A service robot shows its state by a thin line of light round its base. This piece closes the front stretch and must hide the separate LEDs.
- It stands on a flat ledge, the datum for height, and fills a slot 7.5 mm high.
- Seen from above, the base's outline has a front of radius 1,400, 221 mm ahead of centre, running into corners of radius 85 at a half width of 241.
- The neighbouring wall's face lies 0.5 mm inside that outline at the ledge, and leans in 1 degree going up. The diffuser continues it.
- Dividers leave 391 mm between them, centred.
- The LED strip's front is 6 mm inside the outline.
- It is glued in, wiped daily, and knocked by chair legs.

The outer face is given, so what remains is how thick the bar is, what it is made of and how it fits. I mould it in opal polycarbonate, which scatters the light and survives knocks that would crack acrylic. A strip cut from sheet would have to be bent round the start of both corners and would spring back; a moulding comes out with the curve in it.

The wall is 3 mm at the foot. That leaves about 2.5 mm to the LEDs, in which their light spreads before it meets the opal. Both faces have 1 degree of draft, so the bar narrows to about 2.7 mm at the top and leaves the mould foot first. Each end stops 0.4 mm short of its divider, giving a length of 390.2 mm across. That lets it drop in without filing: a moulded length varies by some 0.1% either way, 0.4 mm here, and the dividers are moulded too, so the two can close up by 0.8 mm. Gaps of 0.15 mm would leave 0.3 mm in all, which is 0.5 mm too little. If both err the other way, 0.8 mm is left at each end, so the bar is centred as it is glued. The section stays plain, with no clips, because the piece is glued.

The part in CadQuery (millimetres):

```python
"""Front diffuser. The ledge lies at z = 183.5, the centre of the base at x = y = 0, and the front faces -y."""

import math
import cadquery as cq

END_GAP = 0.4  # left at each end, since bar and dividers both vary in moulding
DRAFT = 1
FAR = 300  # beyond the base's outline
HALF = 241
NOSE = 221
CORNER = 85
BAND_Z, BAND_FLOOR, BAND_TOP = 181, 2.5, 191
DIVIDER_X, DIVIDER_W, LIGHT_END, LIGHT_T = 197, 3, -115, 3
UPPER_Z = BAND_Z + BAND_FLOOR


def plan(workplane, half, nose, corner, inset=0, bow=1400, flank=1200):
    """A rounded outline on the workplane with crowned ends (radius bow) and sides (radius flank)."""
    side, hub = cq.Vector(half - flank, 0), cq.Vector(0, bow - nose)
    gap, a, b = (side - hub).Length, bow - corner, flank - corner
    along, u = (a * a - b * b + gap * gap) / (2 * gap), (side - hub).normalized()
    centre = hub + u * along + cq.Vector(-u.y, u.x) * math.sqrt(a * a - along * along)
    r0, r1 = (centre - hub).normalized(), (centre - side).normalized()
    rays = (r0, (r0 + r1).normalized(), r1)

    front = [cq.Vector(0, inset - nose), *(centre + ray * (corner - inset) for ray in rays)]
    right = [*front, cq.Vector(half - inset, 0), *(cq.Vector(p.x, -p.y) for p in reversed(front))]
    ring = [(p.x, p.y) for p in right[1:]] + [(-p.x, p.y) for p in right[-2::-1]]

    outline = workplane.moveTo(*ring[0])
    for k in range(0, 16, 2):
        outline = outline.threePointArc(ring[k + 1], ring[(k + 2) % 16])
    return outline.close()


def band_wall(outer, inner, z0, z1):
    """A wall round the base between two insets; both faces have draft."""
    lean = (z1 - z0) * math.tan(math.radians(DRAFT))
    bottom = cq.Workplane("XY", origin=(0, 0, z0))
    top = cq.Workplane("back", origin=(0, 0, z1))  # faces down
    body = plan(bottom, HALF, NOSE, CORNER, outer).extrude(z1 - z0, taper=DRAFT)
    core = plan(top, HALF, NOSE, CORNER, inner - lean).extrude(z1 - z0, taper=DRAFT)
    return body.cut(core)


# The stretch of the band that the diffuser fills
light_zone = cq.Workplane("XY", origin=(0, LIGHT_END - END_GAP - FAR, UPPER_Z)).box(
    2 * DIVIDER_X - DIVIDER_W - 2 * END_GAP, FAR, BAND_TOP - BAND_Z, centered=(True, False, False)
)

result = band_wall(0.5, 0.5 + LIGHT_T, UPPER_Z, BAND_TOP).intersect(light_zone)
```
